To sound concrete from below, a drone's carriage throws this part up against the deck, twice a second, at about 4 m/s with some 0.3 J. It rests on a tappet, whose top face is the datum. The tappet has an 8.1 mm bore, 36.5 mm deep and chamfered 0.6 mm at its mouth, and a loose steel washer on its face with an 11.8 mm hole, which this part must keep down. Higher up, a plain bush of 8.1 mm bore guides it from 30 to 37 mm. A light spring, 8.8 mm inside, pushes it back down, in a guide of 13.6 mm bore. It follows the tappet 21 mm down and is thrown; it then flies up to 14 mm beyond its rest, where a rubber ring of 10.6 mm bore, 16.5 mm above the datum, stops its collar. At rest its tip must lie 8 mm short of the concrete, which is at 65.5 mm. Forty a year, in dust and damp air.

At 4 m/s, 0.3 J takes about 38 g, which an 8 mm steel stem 94 mm long weighs together with a small collar. So the hammer is one plain rod with a collar.

The tip stands at 57.5 mm. When the part is right down, about 5 mm of its straight stem is still in the bush. The tail fills the tappet's bore at rest and still has 22.5 mm in it at the end of the flight.

The 13 mm collar takes the throw, seats the return spring and overlaps the washer's hole by 0.6 mm all round, yet clears the guide. Fillets of 0.4 mm at its roots soften the corners that each blow loads.

The tip is a dome of 6 mm radius, so it strikes with its middle on rough concrete. Stainless 420 is turned from both ends, hardened to 52 HRC against wear, and then ground on stem and collar.

The part in CadQuery (millimetres):

```python
"""Piston, tip up along z; the datum, the tappet's top face, lies at z = 128.5."""

import math
import cadquery as cq

LEAD = 0.4  # lead-in of bores and shafts
AXLE_Z = 139
WHEEL_D = 110
TREAD_Z = AXLE_Z + WHEEL_D / 2
PARKED = 8
CAM_Z = 136
CAM_START = 7.5
TAPPET_Z = CAM_Z - CAM_START
STEM_D, PISTON_TAIL, PISTON_TIP, TIP_R, ROOT_R = 8, 92, TREAD_Z - PARKED, 6, 0.4
PISTON_COLLAR, COLLAR_TOP = 13, TAPPET_Z + 2.5
TIP_RISE = TIP_R - math.sqrt(TIP_R**2 - (STEM_D / 2) ** 2)

r = STEM_D / 2
half_angle = math.asin(r / TIP_R) / 2  # to the middle of the tip's arc

result = (
    cq.Workplane("XZ")
    .moveTo(0, PISTON_TIP)
    .lineTo(0, PISTON_TAIL)
    .lineTo(r - LEAD, PISTON_TAIL)
    .lineTo(r, PISTON_TAIL + LEAD)
    .lineTo(r, TAPPET_Z - ROOT_R)
    .tangentArcPoint((ROOT_R, ROOT_R), relative=True)
    .lineTo(PISTON_COLLAR / 2, TAPPET_Z)
    .lineTo(PISTON_COLLAR / 2, COLLAR_TOP)
    .lineTo(r + ROOT_R, COLLAR_TOP)
    .tangentArcPoint((-ROOT_R, ROOT_R), relative=True)
    .lineTo(r, PISTON_TIP - TIP_RISE)
    .threePointArc(
        (TIP_R * math.sin(half_angle), PISTON_TIP - TIP_R + TIP_R * math.cos(half_angle)),
        (0, PISTON_TIP),
    )
    .close()
    .revolve(360, (0, 0, 0), (0, 1, 0))
)
```
